A hinge on a robot's tool bracket is locked by squeezing a ring between an arm and this cap. Distances are from the ring's outer face, inward positive.

- The ring has an 18 mm bore with 0.5 mm chamfers, is 25 mm across outside and 10 mm thick. The arm bears on its far side, at 10 mm.
- Two M5 screws come through the arm, 5 mm either side of the hinge axis. Their tips reach to 1.6 mm, and each pulls with about 4,000 N.
- Loose, the cap must turn freely in the ring and carry the arm on centre. Tight, all the pull must go into the ring.
- Repeated knocks on the arm must not undo the screws.
- 800 a year.

The cap is a flange with a spigot. The spigot is 17.94 mm in diameter, for a free fit in the ring, and 9.5 mm long. That is 0.5 mm short of the arm, so the screws can only squeeze the ring.

Both M5 holes are tapped right through. The screws engage over 7.9 mm, ample for aluminium, and 1.5 mm of wall remains outside each thread. Because the screws sit off the axis, cap and arm turn as one, and a knock cannot twist either screw.

The flange is 24.5 mm across, just inside the ring's edge, and 3 mm thick. The full pull shears it at the spigot with 8,000 / (π × 18 × 3) = 47 MPa, which 6061-T6 carries easily.

It is turned from bar, then drilled and tapped on the mill.

The part in FreeCAD (millimetres):

```python
"""Swivel cap."""

import FreeCAD as App
import Part
from FreeCAD import Vector

EDGE, FINE_EDGE = 0.5, 0.3  # chamfers of outlines, slots and bores, and of small pieces and holes
LOCK_SCREW = 5  # every swivel is locked by M5, at 4 N m
RING_BORE = 18
CAP_D, CAP_T, CAP_CHAMFER, CAP_SCREW_PITCH = 24.5, 3, 0.8, 10
SPIGOT_D, SPIGOT_L = RING_BORE - 0.06, 9.5  # shorter than the ring, so that the screws squeeze the ring


def drill(piece, at, along, d, depth, lead):
    """Cuts a hole into the piece in hand, with a lead-in."""
    piece = piece.cut(Part.makeCylinder(d / 2, depth, at, along))
    return piece.cut(Part.makeCone(d / 2 + lead, d / 2, lead, at, along))


# From the outer face to the spigot's end; the flange bears on z = 0.
flange = Part.makeCylinder(CAP_D / 2, CAP_T, Vector(0, 0, -CAP_T))
flange = flange.makeChamfer(CAP_CHAMFER, [e for e in flange.Edges if abs(e.CenterOfMass.z + CAP_T) < 1e-4])

spigot = Part.makeCylinder(SPIGOT_D / 2, SPIGOT_L)
spigot = spigot.makeChamfer(EDGE, [e for e in spigot.Edges if abs(e.CenterOfMass.z - SPIGOT_L) < 1e-4])

cap = flange.fuse(spigot).removeSplitter()
for side in (-1, 1):
    cap = drill(cap, Vector(side * CAP_SCREW_PITCH / 2, 0, -CAP_T), Vector(0, 0, 1), LOCK_SCREW, CAP_T + SPIGOT_L, FINE_EDGE)

result = cap
Part.show(result)
```
